A floor-cleaning robot needs a side door over its dust bin, drain hose and brake lever. Heights are from the floor, widths from the robot's centre plane, lengths from the vertical hinge axis, which lies 342 mm out.

- Continue the rear cover's section: 358 mm out up to 160 high, 350 at 413, 332 at 557, 322 at 599, 311 at 622.
- Fill the space between the nose cover, 19 mm ahead of the axis, and the rear cover, 241 mm behind it. The lid's edge is 287 mm out. The lower edge is 45 high, like the nose cover's. Inside the nose cover a steel bulkhead stands 21 mm ahead of the axis.
- Clear the drive wheel, whose tyre reaches 338 mm out and 200 high, and whose hub screw reaches 350 mm out at 100 high, 121 mm behind the axis.
- Take a bonded hinge strip inside, 12 to 26 mm behind the axis and 75 to 346 high.
- Swing open 90 degrees by hand against a magnet.
- Give at least 60 cm² of air openings that keep fingers out.
- Carry a visible line from the nose seam, 188 high, to the rear seam at 418.
- 400 a year.

The door is a large, gently curved shell that carries little load. Pressure-formed ABS suits 400 a year, because one simple tool gives the curve and the hand grip together. The wall is 4 mm.

The section is constant from front to rear, so the door meets the rear cover with a 2 mm seam. At the front the gap is 9 mm, which lets the edge turn in behind the nose cover as the door opens. Its outer corner swings 19.1 mm from the axis and passes the bulkhead by 1.9 mm. With a gap of 7 mm it would pass by only 0.8 mm, too little for a formed and trimmed sheet. Near the top the door lies inboard of the axis, so its rear edge first swings back, and a square inner corner would touch the rear cover by about 0.3 mm. Above 620 high that corner is bevelled 3.5 x 3.5 mm, which leaves 1.2 mm.

The grip is a recess near the top, about 190 mm long and 18 to 22 mm deep, enough for fingers to enter. Its sides open outward, so the sheet releases from the tool. But the formed recess alone would leave fingers no edge to hook behind, and only friction to pull with against the magnet. So an ABS angle 12 x 15 x 3 mm, 170 mm long, is added after forming: its 12 mm leg is bonded under the recess's roof, and its 15 mm leg hangs at the mouth as a lip. Fingertips reach behind it through the 16 mm left below.

Nine slanting slots are routed through afterwards. They are 5 mm wide, too narrow for a finger, and together open about 75 cm². The styling line is a routed groove 2 mm wide and only 1.5 mm deep, which leaves 2.5 mm of wall under it. Its front end is 188 high, level with the nose seam, which is also 2 mm wide: a groove 3 mm lower would miss it.

The part in build123d (millimetres):

```python
"""Right door. z = 0 is the floor, x = 0 the robot's centre plane, and the nose points to -y.
The hinge axis stands at x = -342, y = -111. The door is drawn at +x, then mirrored."""

import functools
import math
from build123d import *

LEAN = 0.03  # draft of the covers' sides toward nose and tail
SEAM = 2
DOOR_Y = (-121, 128)  # the front edge swings past the bulkhead with 1.9 to spare
TAIL_Y = 130
SKIRT_Z = 45
WAIST_Z = 418
TAIL = (110, 1, ((20, 359, 446, 2.55), (160, 359, 445, 2.55), (300, 356, 442, 2.55), (420, 351, 437, 2.5), (500, 343, 428, 2.45), (560, 333, 414, 2.45),
                 (602, 323, 392, 2.45), (624, 312, 365, 2.5), (634, 296, 340, 2.55), (640, 255, 292, 2.55)))


def row_at(rows, s):
    """The sizes at s (0 to 1) along the smooth curve that the rows control."""
    ends = [[2 * a - b for a, b in zip(rows[0], rows[1])], *rows, [2 * a - b for a, b in zip(rows[-1], rows[-2])]]
    k = max(min(int(s * (len(rows) - 1)), len(rows) - 2), 0)
    t = s * (len(rows) - 1) - k
    weights = ((1 - t) ** 3, 3 * t**3 - 6 * t * t + 4, -3 * t**3 + 3 * t * t + 3 * t + 1, t**3)
    return [sum(w * row[i] for w, row in zip(weights, ends[k:k + 4])) / 6 for i in range(len(rows[0]))]


def spot(skin, s, bearing):
    """The point of a skin at s and a bearing from its tip, -90 to 90."""
    y0, way, rows = skin
    z, half, tip, n = row_at(rows, s)
    across, along = math.sin(math.radians(bearing)), math.cos(math.radians(bearing))
    k = (abs(across) ** n + abs(along) ** n) ** (-1 / n)
    reach = abs(tip - y0) * along * k
    drop = LEAN * reach * (max(z - 560, 0) / 80) ** 2 * (way < 0)  # the top of the nose has draft too
    return ((half - LEAN * reach) * across * k, y0 + way * reach, z - drop)


def under(skin, s, bearing, depth=0):
    """The point that lies depth below the skin."""
    bearing_in = max(min(bearing, 89.9), -89.9)
    up = Vector(spot(skin, s + 1e-4, bearing_in)) - Vector(spot(skin, s - 1e-4, bearing_in))
    round_ = Vector(spot(skin, s, bearing_in + 0.05)) - Vector(spot(skin, s, bearing_in - 0.05))
    return Vector(spot(skin, s, bearing)) + round_.cross(up).normalized() * depth * skin[1]


def solve(rising, value, low, high):
    for _ in range(32):
        low, high = ((low + high) / 2, high) if rising((low + high) / 2) < value else (low, (low + high) / 2)
    return low


def slab(x=(-600, 600), y=(-600, 600), z=(-50, 800)):
    return Solid.make_box(x[1] - x[0], y[1] - y[0], z[1] - z[0], Plane((x[0], y[0], z[0])))


def prism(face, reach=900):
    """All that lies in line with a flat face, to both sides of it."""
    way = face.normal_at() * reach
    return Solid.extrude(face.translate(-way), 2 * way)


def outline(corners, plane=Plane.XY):
    """A face from corners (u, v) or (u, v, radius), on a plane."""
    face = Face(Wire.make_polygon([c[:2] for c in corners]))
    for u, v, *radius in corners:
        if radius and radius[0]:
            face = face.fillet_2d(radius[0], [min(face.vertices(), key=lambda p: math.hypot(p.X - u, p.Y - v))])
    return face.transform_shape(plane.reverse_transform)


LID_HALF = 287
DOOR_WALL = 4
GRIP_Y, GRIP_Z, GRIP_X = (-91, 103), (546, 604), 304
VENT_ANGLE, VENT_PITCH, VENT_W, VENT_Y, VENT_Z = 62, 23.5, 5, (-79, 102), (205, 417)
LINE_Y, LINE_LOW, LINE_W, LINE_DEPTH = -30, 188, 2, 1.5  # the style line continues the nose seam and joins the rear seam
LIP, LIP_L = (12, 15, 3), 170  # the angle in the grip: its two legs and thickness, and its length
BEVEL, BEVEL_Z = 3.5, 620  # inside the rear edge, from this height up
LOCK_AT = (101, 387)


def door_body(depth):
    """The doors keep the section that the tail has at its front edge."""
    points = []
    for k in range(19):
        bearing = solve(lambda b: -spot(TAIL, k / 18, b)[1], -TAIL_Y, 0, 90)
        p = under(TAIL, k / 18, bearing, depth)
        points.append(Vector(p.X, -200, p.Z))
    rim = Wire([Edge.make_spline(points), *Wire.make_polygon([points[-1], (200, -200, points[-1].Z), (200, -200, points[0].Z), points[0]], close=False).edges()])
    return Solid.extrude(Face(rim), (0, 400, 0))


def grip_tool(depth):
    side = prism(outline([(GRIP_X, GRIP_Z[1] - 3), (370, GRIP_Z[1] + 9), (370, GRIP_Z[0] - 36), (GRIP_X, GRIP_Z[1] - 22)], Plane.XZ))
    plan = prism(outline([(290, GRIP_Y[0] + 9), (380, GRIP_Y[0] - 15), (380, GRIP_Y[1] + 15), (290, GRIP_Y[1] - 9)]))
    tool = (side & plan).solid()
    tool = tool.fillet(4, [e for e in tool.edges() if e.center().X < 369])
    return tool.offset_3d([], depth) if depth else tool


def grip_lip():
    """An angle, bonded under the grip's roof after forming; its longer leg hangs at the mouth, for fingers to hook behind."""
    leg, drop, t = LIP
    roof = Plane((GRIP_X, (sum(GRIP_Y) + LIP_L) / 2, GRIP_Z[1] - 3), x_dir=(370 - GRIP_X, 0, 12), z_dir=(0, -1, 0))
    mouth = 16  # along the roof, just inside the door's face
    # It is drawn 0.5 into the roof, so that the two join
    section = outline([(mouth - leg, 0.5), (mouth - leg, -t), (mouth - t, -t), (mouth - t, -drop), (mouth, -drop), (mouth, 0.5)], roof)
    return Solid.extrude(section, roof.z_dir * LIP_L)


def rear_bevel():
    """Near the top the rear edge first swings back; this takes off the inner corner that would touch the rear cover."""
    section = door_body(DOOR_WALL).faces().sort_by(Axis.Y)[-1]  # it lies at y = 200
    way = Vector(0.5, 1, 0.9)  # 45 degrees to the sheet
    return Solid.extrude(section.translate(Vector(0, DOOR_Y[1] - BEVEL - 200, 0) - way), way * (BEVEL + 2)) & slab(z=(BEVEL_Z, 700))


@functools.cache
def door_form(depth):
    return door_body(depth) - grip_tool(depth)


def vent_lines():
    """Ends (y, z) of the nine slanting vents; the style line takes the place of a tenth."""
    rise, lines = math.tan(math.radians(VENT_ANGLE)), []
    for k in (-5, -4, -3, -2, -1, 1, 2, 3, 4):
        y = LINE_Y + k * VENT_PITCH
        low, high = max(VENT_Z[0], VENT_Z[0] + (VENT_Y[0] - y) * rise), min(VENT_Z[1] if k < 0 else LOCK_AT[1] - 20, VENT_Z[0] + (VENT_Y[1] - y) * rise)
        lines.append([(y + (z - VENT_Z[0]) / rise, z) for z in (low, high)])
    return lines


def style_line():
    run = lambda z: LINE_Y + (z - VENT_Z[0]) / math.tan(math.radians(VENT_ANGLE))
    with BuildLine() as line:
        FilletPolyline((DOOR_Y[0] - 5, LINE_LOW), (run(LINE_LOW), LINE_LOW), (run(WAIST_Z), WAIST_Z), (DOOR_Y[1] + 5, WAIST_Z), radius=30)
    return line.wire()


@functools.cache
def door_panel():
    with BuildPart() as door:
        add(door_form(0) & slab(x=(LID_HALF + SEAM, 400), y=DOOR_Y, z=(SKIRT_Z, 700)))
        add(door_form(DOOR_WALL), mode=Mode.SUBTRACT)
        add(rear_bevel(), mode=Mode.SUBTRACT)
        add(grip_lip())
        with BuildSketch(Plane.YZ):
            for a, b in vent_lines():
                with Locations(((a[0] + b[0]) / 2, (a[1] + b[1]) / 2)):
                    SlotCenterToCenter(math.dist(a, b), VENT_W, rotation=VENT_ANGLE)
        extrude(amount=400, mode=Mode.SUBTRACT)
        add(Solid.extrude(Plane.YZ * Face(style_line().offset_2d(LINE_W / 2)), (400, 0, 0)) - door_body(LINE_DEPTH), mode=Mode.SUBTRACT)
    return door.part


with BuildPart() as door:
    add(door_panel().mirror(Plane.YZ))

result = door.part
```
